We need the shaft that takes a belt pulley's torque into a strain wave reducer in a joint drive. Measure along it from its reducer end.

- 0 to 11 mm: wave generator, 11 mm bore, which must not slip.
- 14.5 to 19.5 and 24.5 to 29.5: two ball bearings, 12 by 21 by 5. Their inner rings are 14.9 mm outside.
- 29.5 to 35.5: brake hub, 12 mm bore, with a flat 5.5 mm from the axis that begins at 31.5.
- 35.5 to 46: pulley, 12 mm bore, M4 set screw at 40.75 on the same side as that flat.

An encoder stalk of 7.6 mm passes right through and turns at another speed. Peak torque is 1.3 N m, speed up to 3,200 rpm, belt pull about 60 N. It runs dry inside a closed cover. 360 a year.

The stalk sets the bore: 8 mm leaves 0.2 mm all round. Under the wave generator the wall is then only 1.5 mm, and it has to stand a press fit, so I use 42CrMo4.

The generator's seat is 11.03 mm, a 0.03 mm press in its bore. A 14.5 mm collar from 11 to 14.5 mm stops both the generator and the lower bearing, and stays below the inner ring's 14.9 mm. From there a plain 12 mm journal runs to the end at 46 mm, so bearings, hub and pulley all slide on from one side.

One flat, 0.5 mm deep from 31 mm to the end, drives the brake hub and seats the set screw. Torque stress is low: 1.3 N m on the generator seat's 191 mm³ is 7 MPa.

It is turned from both ends and the flat is milled. Both seats are ground in one holding, so that generator and bearings share an axis. Chamfers of 0.4 mm lead the parts on.

The part in build123d (millimetres):

```python
"""Input shaft. Hollow, so that the encoder's stalk passes through. Its reducer end lies at z = 36, and Z runs from there toward the pulley"""

from build123d import *

REDUCER_TOP = 47
BEARING_BORE = 12
BEARING_Z = 50.5
BOSS_TOP = 67
SHAFT_Z, SHAFT_SEAT, SHAFT_COLLAR, SHAFT_BORE, SHAFT_PRESS, SHAFT_CHAMFER, FLAT_DEPTH = 36, 11, 14.5, 8, 0.03, 0.4, 0.5
PULLEY_TOP = 82


def outline(*corners):
    """A closed sketch through (x, y) or (x, y, corner radius)."""
    with BuildSketch() as sketch:
        with BuildLine():
            Polyline(*[c[:2] for c in corners], close=True)
        make_face()
        for x, y, radius in (c for c in corners if len(c) == 3 and c[2]):
            fillet(sketch.vertices().sort_by_distance((x, y, 0))[0], radius)
    return sketch.sketch


def patch(xs, ys, radius=0):
    """A rectangle between two x and two y."""
    return outline(*[(x, y, radius) for x, y in ((min(xs), min(ys)), (max(xs), min(ys)), (max(xs), max(ys)), (min(xs), max(ys)))])


def pad(sketch, span, plane=Plane.XY, mode=Mode.ADD):
    """Extrudes a sketch between two heights over a plane."""
    return extrude(plane.offset(min(span)) * sketch, amount=abs(span[1] - span[0]), dir=plane.z_dir, mode=mode)


def pocket(sketch, span, plane=Plane.XY):
    return pad(sketch, span, plane, Mode.SUBTRACT)


def turned(*profile):
    """A solid of revolution about Z from (radius, z)."""
    with BuildPart() as body:
        revolve(Plane.XZ * outline(*profile), Axis.Z)
    return body.part


seat, journal, c = (SHAFT_SEAT + SHAFT_PRESS) / 2, BEARING_BORE / 2, SHAFT_CHAMFER
with BuildPart() as shaft:
    add(turned((SHAFT_BORE / 2, SHAFT_Z), (seat - c, SHAFT_Z), (seat, SHAFT_Z + c), (seat, REDUCER_TOP), (SHAFT_COLLAR / 2, REDUCER_TOP),
               (SHAFT_COLLAR / 2, BEARING_Z),
               (journal, BEARING_Z), (journal, PULLEY_TOP - c), (journal - c, PULLEY_TOP), (SHAFT_BORE / 2, PULLEY_TOP)))
    pocket(patch((-journal, journal), (-journal, FLAT_DEPTH - journal)), (BOSS_TOP, PULLEY_TOP))  # for the brake's hub and the pulley's set screw

result = shaft.part
```
